This trim piece is bonded to the outside of a drone's body panel, low down beside the nose, and carries the nose's raised look back along the side; it bears no load but wind and must be flame-retardant to V-0. The panel's outer radius is 520 mm. From its lower corner next to the nose, it runs 207 mm back along the curve, and a round boss for an arm, 116 mm across at its foot, is centred 104 mm back and 93 mm up and must stay clear. Fifty are needed a year, without moulding tools.

A low-volume trim strip with one curve needs no forming tool with sides: 5 mm PC-ABS V0 is routed flat, bent hot over a form, and painted. It must not be laser-cut: the polycarbonate chars, and the ABS gives off hydrogen cyanide.

The inner radius is 520.1 mm, so the piece lies on the panel with 0.1 mm for adhesive. It is about 159 mm long and starts at the nose's edge, where it is 46 mm high. It falls to 19 mm at the back.

The boss's foot comes down to 93 - 58 = 35 mm above the panel's lower edge. The cheek's top edge is a shallow hollow arc, about 5 mm below a straight line, and passes under the boss at roughly 24 mm. The bottom edge is straight and follows the panel's.

The model, in OpenSCAD:

```openscad
// Right cheek. The origin is on the body's upright axis, level with the panel's
// lower edge; x points out through the cheek's middle, z up, and the nose's end
// lies toward +y.

$fn = 1440;

BODY_R = 520;
CHEEK_HALF = 8.7;
CHEEK_HEIGHTS = [46, 19];
CHEEK_T = 5;
CHEEK_R = BODY_R + CHEEK_T + 0.1;
CHEEK_LENGTH = 2 * CHEEK_HALF * PI / 180 * (CHEEK_R - CHEEK_T / 2);
ARC_STEPS = 48;

// Points from start to end on an arc that bulges to the left of that direction.
function radius_arc(start, end, radius) =
    let (
        chord = end - start,
        normal = [-chord.y, chord.x] / norm(chord),
        half = asin(norm(chord) / 2 / radius),
        centre = (start + end) / 2 - normal * radius * cos(half),
        middle = atan2(normal.y, normal.x)
    )
    [for (i = [0 : ARC_STEPS])
        let (a = middle + half * (1 - 2 * i / ARC_STEPS))
        centre + radius * [cos(a), sin(a)]];

// A piece of a cylinder's wall about z; radius is its outer face.
module curved(radius, thick, start, end, z0, z1) {
    rotate([0, 0, start])
        rotate_extrude(angle = end - start)
            translate([radius - thick, z0])
                square([thick, z1 - z0]);
}

// In the flat: from the nose's edge, where it is highest, back along the fairing.
module cheek_outline() {
    front = CHEEK_HEIGHTS[0];
    back = CHEEK_HEIGHTS[1];
    polygon(concat(
        [[0, 0], [CHEEK_LENGTH, 0]],
        radius_arc([CHEEK_LENGTH, back], [0, front], 4 * CHEEK_LENGTH)
    ));
}

module left_cheek() {
    intersection() {
        curved(CHEEK_R, CHEEK_T, -CHEEK_HALF, CHEEK_HALF, 0, CHEEK_HEIGHTS[0] + 1);
        rotate([90, 0, 90])
            linear_extrude(2 * BODY_R)
                translate([-CHEEK_LENGTH / 2, 0])
                    cheek_outline();
    }
}

mirror([0, 1, 0])
    left_cheek();
```
